A strain wave reducer's input hub sits directly on a servo motor's shaft. Something must hold it at the right depth in the gearing.

- The shaft is 11 mm in diameter. Its shoulder, 14 mm across, lies 4 mm above the motor's mounting face.
- The hub, 21 mm across, must start 10.3 mm above that same face.
- A screw in the shaft's end squeezes hub and spacer against the shoulder with about 3 kN.
- A key further up the shaft carries the torque.
- It turns at up to 6,000 rpm in grease.
- Two per robot, 600 a year.

The piece fills the gap from shoulder to hub: 10.3 − 4 = 6.3 mm. That length sets how deep the input sits in the gearing, so it is the dimension to hold, with both ends square to the bore.

I turn and ream it from C45 bar. The outside is 15 mm, so it covers the whole 14 mm shoulder and stays inside the hub's face. After the 0.3 mm chamfer in the bore, the contact ring on the shoulder runs from 11.6 to 14 mm, or 48 mm². The 3 kN then makes 3,000 / 48 = 62 MPa, well within the steel's strength, so the spacer won't settle and let the screw go slack.

It has no keyway, as the key lies beyond it. All edges are chamfered 0.3 mm, and the ring is blackened.

CAD program (FreeCAD, mm):

```python
"""Hub spacer. z runs up the shaft, with the motor's mounting face at z = -40.8, so the ring stands from -36.8 to -30.5."""

import FreeCAD as App
import Part
from FreeCAD import Vector

EDGE = 0.3
SPLINE_W = 7.5
CUP_L = 21.3
CUP_Z = 3
SPLINE_Z = CUP_Z - CUP_L
SPLINE_BACK = SPLINE_Z - SPLINE_W
MOTOR_FLANGE_T = 15
MOTOR_Z = SPLINE_BACK - MOTOR_FLANGE_T
HUB_Z = SPLINE_BACK - 4.7
SPACER_D = 15
SERVO_200 = dict(size=60, corners=78, pilot=50, pilot_h=3, pcd=70, shaft=11, shaft_l=30, key=4, key_l=16, key_hub=1.8, end=4,
                 length=53, stator=54, rotor=30)
SERVO_SHOULDER = 4
SPACER_Z = MOTOR_Z + SERVO_SHOULDER
SPACER_SECTION = [(SERVO_200["shaft"], SPACER_Z, EDGE), (SPACER_D, SPACER_Z, EDGE), (SPACER_D, HUB_Z, EDGE), (SERVO_200["shaft"], HUB_Z, EDGE)]


def chamfered(section):
    """The corners of a half section as radius and z, with its chamfers drawn out."""
    plain, points = [Vector(p[0] / 2, 0, p[1]) for p in section], []
    for k, corner in enumerate(section):
        here, beside = plain[k], (plain[k - 1], plain[(k + 1) % len(plain)])
        points += [here + (other - here).normalize() * corner[2] for other in beside] if len(corner) > 2 else [here]
    return points


def half_section(section):
    points = chamfered(section)
    return Part.Face(Part.makePolygon(points + points[:1]))


spacer = half_section(SPACER_SECTION).revolve(Vector(0, 0, 0), Vector(0, 0, 1), 360)

result = spacer
Part.show(result)
```
